We need 3,600 a year of a lever that carries one pair of road wheels on a small tracked vehicle and passes their load to a spring. It turns on a bronze bush with a 6.95 mm running face 3.3 mm long. From that pivot, the wheels' M5 axle screw lies 24.5 mm away, 63 degrees below forward, with 11 mm collars clamped on both faces. The spring's peg is held by an M3 screw 15 mm from the pivot, 77 degrees above forward. When the wheel is fully lifted, the spring's leg must meet a fixed 4 mm pin 23 mm from the pivot, whose centre is then 5.5 mm off the leg's centreline. When the loaded vehicle crests a ridge on two wheel pairs, the axle sees 185 N in the plane of swing, and a smaller sideways push in turns, among grit and dust.

The lever is a flat bell crank, because both legs work in the same plane. It is laser cut from 3 mm stainless 304 and needs no coating that grit or the clamped collars could wear off. The 3 mm thickness leaves 0.3 mm of float on the bush.

Both legs are 7 mm wide. On the spring's leg that puts its edge 3.5 mm from the centreline, where the 4 mm pin touches it. The leg runs on past the peg to 23 mm to reach the pin. At the pivot and axle the arm widens to 11 mm, which backs the whole of each collar and leaves 2 mm round the pivot hole.

In the plane of swing, the 7 mm leg bends most at the edge of the pivot boss: 185 N x 20 mm / (3 x 7² / 6) = 151 MPa, about 70 % of the yield strength. The sideways push is still to be tested. The pivot hole is cut small and reamed to 7 mm, since a laser-cut edge is too rough to run on the bush.

The model, in CadQuery:

```python
"""Swing arm."""

from math import cos, radians, sin
import cadquery as cq

CLEAR = {3: 3.4, 4: 4.5, 5: 5.3, 6: 6.5}
ARM_T, ARM_W, ARM_L, ARM_ANGLE, BOSS_R = 3, 7, 24.5, -63, 5.5
CRANK_L = 15
CRANK_ANGLE = 77
BUSH_D = 7
STOP_R = 23


def polar(length, angle, origin=(0, 0)):
    return origin[0] + length * cos(radians(angle)), origin[1] + length * sin(radians(angle))


ARM_HOLES = [((0, 0), BUSH_D), (polar(ARM_L, ARM_ANGLE), CLEAR[5]), (polar(CRANK_L, CRANK_ANGLE), 3.3)]

arm = (
    cq.Workplane("XY")
    .pushPoints([(0, 0), polar(ARM_L, ARM_ANGLE)])
    .circle(BOSS_R)
    .extrude(ARM_T)
)
for length, angle in ((ARM_L, ARM_ANGLE), (STOP_R, CRANK_ANGLE)):
    arm = arm.union(
        cq.Workplane("XY")
        .center(*polar(length / 2, angle))
        .slot2D(length + ARM_W, ARM_W, angle)
        .extrude(ARM_T)
    )
for place, d in ARM_HOLES:
    arm = arm.cut(cq.Workplane("XY").center(*place).circle(d / 2).extrude(ARM_T))

result = arm
```
